The carriage of a linear actuator has rollers sticking out at each end, under no cover. This part covers them and sheds dust and chips as the carriage moves. x counts from the carriage's middle, z from the bed.

- Carriage cover: 0.8 mm sheet with its end face at x 75; 3.4 mm holes at y ±28, z 75.2. No screw may show outside.
- Inside: rollers reach x 110 and z 70; their frame reaches z 72, within y ±68 up to x 84 and y ±58 up to x 100, but only z 71 within y ±34.5, with screw heads to z 73.7 at x 80.5, y ±64. From x 100 the frame falls to z 70.3 at x 109.2. The rollers' pins reach y ±60 at x 106, up to z 67.3.
- Below: fixed screw heads up to z 65.
- The payload's seat is at z 82.
- At the end stop, a fixed plate stands at x 131.
- No load but knocks from chips. 1,600 a year.

This is a light shell with a visible face, so ABS, moulded with 2 mm walls, is enough.

It is 45 mm long and ends at x 120, which leaves 8 mm inside beyond the rollers and 11 mm to the fixed plate. The roof falls from z 79 to 71.5, about 9.5°, and its highest point stays 3 mm under the payload's seat. Dry chips, with a friction of about 0.3 on ABS, lie still on anything flatter than 17°, so they slide off only when the carriage starts or brakes at more than about 1.2 m/s². With gentler ramps the roof doesn't shed them, so the drive must be set to ramp between rest and its 230 mm/s in 0.1 s: that is 2.3 m/s², and shifts a chip about 10 mm down the roof at each stroke. In plan it narrows from 148 to 120 mm with rounded corners, which push chips aside. The lower edge at z 65.5 clears the screw heads by 0.5 mm.

Two bosses, 11 mm long, stand behind the cover's holes, 1 mm above the lowered middle of the rollers' frame. Tapping screws enter them from inside the sheet, into 2.3 mm pilots 9.3 deep, so none shows. A slide in the mould forms the root face and these pilots; the side walls have 1.5° of draft.

The part in CadQuery (millimetres):

```python
"""Ramp cap."""

import math

import cadquery as cq

TABLE_W = 148
TABLE_Z = 82
HOOD_L = 150
CAP_L, CAP_TIP_W, CAP_TIP_R, CAP_Z, CAP_ROOT_Z, CAP_TIP_Z, CAP_EDGE_R = 45, 120, 10, 65.5, 79, 71.5, 1
CAP_WALL, CAP_SCREW_Y, CAP_SCREW_Z, CAP_BOSS, CAP_PILOT_D, CAP_PILOT_L = 2, 28, 75.2, (11, 6.4), 2.3, 9.3
DRAFT = 1.5


def cap_body(inset):
    """The ramp, or with an inset the room under it, drawn on past its root."""
    root, tip = HOOD_L / 2, HOOD_L / 2 + CAP_L
    spread, fall = (TABLE_W - CAP_TIP_W) / 2 / CAP_L, (CAP_ROOT_Z - CAP_TIP_Z) / CAP_L

    back, front = root - 6 + inset, tip - inset
    side = inset * math.hypot(1, spread)
    back_y = TABLE_W / 2 - (back - root) * spread - side
    front_y = TABLE_W / 2 - (front - root) * spread - side
    plan = (
        cq.Sketch()
        .polygon([(back, -back_y), (front, -front_y), (front, front_y), (back, back_y), (back, -back_y)])
        .vertices(">X")
        .fillet(CAP_TIP_R - inset)
        .reset()
    )

    x0, x1, top = root - 20, tip + 20, TABLE_Z + 20
    slope_z = CAP_ROOT_Z - inset
    above = (
        cq.Workplane("XZ")
        .polyline([(x0, slope_z - (x0 - root) * fall), (x1, slope_z - (x1 - root) * fall), (x1, top), (x0, top)])
        .close()
        .extrude(TABLE_W, both=True)
    )
    return (
        cq.Workplane("XY", origin=(0, 0, CAP_Z))
        .placeSketch(plan)
        .extrude(TABLE_Z - CAP_Z, taper=DRAFT)
        .cut(above)
        .faces(">Z")
        .edges("not <X")
        .fillet(CAP_EDGE_R)
    )


root = HOOD_L / 2
screws = [(CAP_SCREW_Y, CAP_SCREW_Z), (-CAP_SCREW_Y, CAP_SCREW_Z)]

boss = cq.Sketch().rect(2 * CAP_BOSS[0], CAP_BOSS[1]).vertices().fillet(2).reset()
bosses = (
    cq.Workplane("XY", origin=(root, CAP_SCREW_Y, CAP_SCREW_Z - CAP_BOSS[1] / 2))
    .placeSketch(boss)
    .extrude(CAP_BOSS[1], taper=-DRAFT)
    .mirror("XZ", (0, 0, 0), union=True)
)

end = cq.Plane.named("YZ", origin=(root, 0, 0))
behind = cq.Workplane(end).rect(2 * TABLE_W, 4 * TABLE_Z).extrude(-20)
pilots = cq.Workplane(end).pushPoints(screws).circle(CAP_PILOT_D / 2).extrude(CAP_PILOT_L)

# the bosses are left standing in the room under the ramp
room = cap_body(CAP_WALL).cut(bosses)
result = cap_body(0).cut(room).cut(behind).cut(pilots)
```
